- The fixed friction face of a spring-applied holding brake. Springs press a disc against it with 600 N, and it takes half of the brake's 14.8 N m.
- Datum: the friction face; distances run forward from it, y up, angles from +x.
- Disc: 67.5 mm across and flat toward this plate; its other side rubs only outside 56 mm diameter. A boss 50 mm across stands 4 mm forward and turns with the shaft.
- Three spacers, 6.2 mm across with a 3.2 mm bore, meet the friction face at radius 37.5, at 30°, 150° and 270°. M3 screws pass through them into threads behind.
- Two leads, 1.1 mm thick, pass over the top at y 40, up to 7.3 mm either side of centre.
- Surroundings: a bore of 86.6 mm; a potted winding 10.2 mm ahead.
- The brake's working gap is only 0.2 mm.
- Quantity: 10,000 a year.

With a working gap of 0.2 mm, flatness matters most here. The plate is blanked from mild steel, then ground on both faces to 4.6 mm, so the blanking burr and bow do not reach the lining.

It is a ring of 84 mm outside, which clears the surrounding bore by 1.3 mm. The 56 mm hole sets the inner edge of the rubbing face, the same as on the disc's other side, and the disc's boss turns in it with 3 mm of air all round.

Three countersunk M3 holes at radius 37.5 line up with the spacers. The countersinks are in the front, so the heads add nothing toward the winding, which stays 5.6 mm away. The plate's 7.4 N m share puts only 7.4 / 0.0375 / 3 = 66 N sideways on each screw joint.

A notch 16 mm wide is cut in the top down to 38.5 mm, which lets the leads pass. But a lead 7.3 mm out has only 0.1 mm to the notch's rounded corner, and edges as sharp as grinding leaves them could chafe it there. So the notch's edges get a 0.3 mm chamfer on both faces, cut after the grinding. It comes down to 38.2 mm, and the disc reaches only 33.75 mm, so the rubbing face loses nothing.

The model, in FreeCAD:

```python
"""Brake plate. z runs rearward from the front face, which has the countersinks, to the friction face at z = PLATE_T; y is up."""

import math

import FreeCAD as App
import Part
from FreeCAD import Vector

CLEAR = {3: 3.4, 4: 4.5}
COUNTERSINK_D = 6.72  # ISO 10642 M3
BRAKE_D = 84
CHANNEL_W = 16
CHANNEL_H = 38.5
CHANNEL_R = 3
CHANNEL_EDGE = 0.3  # cut after grinding, so that the notch doesn't chafe the leads
BRAKE_R = 37.5
GUIDE_ANGLES = (30, 150, 270)
PLATE_T = 4.6
LINING_IN = 56


def polar(r, angle):
    return r * math.cos(math.radians(angle)), r * math.sin(math.radians(angle))


def round_about(r, angles):
    return [polar(r, a) for a in angles]


def lead_channel():
    """The way for the leads along the top of the brake."""
    box = Part.makeBox(CHANNEL_W, CHANNEL_W, PLATE_T, Vector(-CHANNEL_W / 2, CHANNEL_H, 0))
    corners = [e for e in box.Edges if e.BoundBox.ZLength > PLATE_T / 2]
    return box.makeFillet(CHANNEL_R, corners)


def brake_ring(bore):
    ring = Part.makeCylinder(BRAKE_D / 2, PLATE_T)
    ring = ring.cut(Part.makeCylinder(bore / 2, PLATE_T))
    return ring.cut(lead_channel())


def is_notch_edge(edge):
    """The notch's edges on the two ground faces."""
    return edge.CenterOfMass.y > CHANNEL_H - 0.1 and edge.BoundBox.ZLength < 0.01


plate = brake_ring(LINING_IN)
plate = plate.makeChamfer(CHANNEL_EDGE, [e for e in plate.Edges if is_notch_edge(e)])
for x, y in round_about(BRAKE_R, GUIDE_ANGLES):
    plate = plate.cut(Part.makeCylinder(CLEAR[3] / 2, PLATE_T, Vector(x, y, 0)))
    # 90 degree countersink, as deep as its radius
    plate = plate.cut(Part.makeCone(COUNTERSINK_D / 2, 0, COUNTERSINK_D / 2, Vector(x, y, 0)))

result = plate
Part.show(result)
```
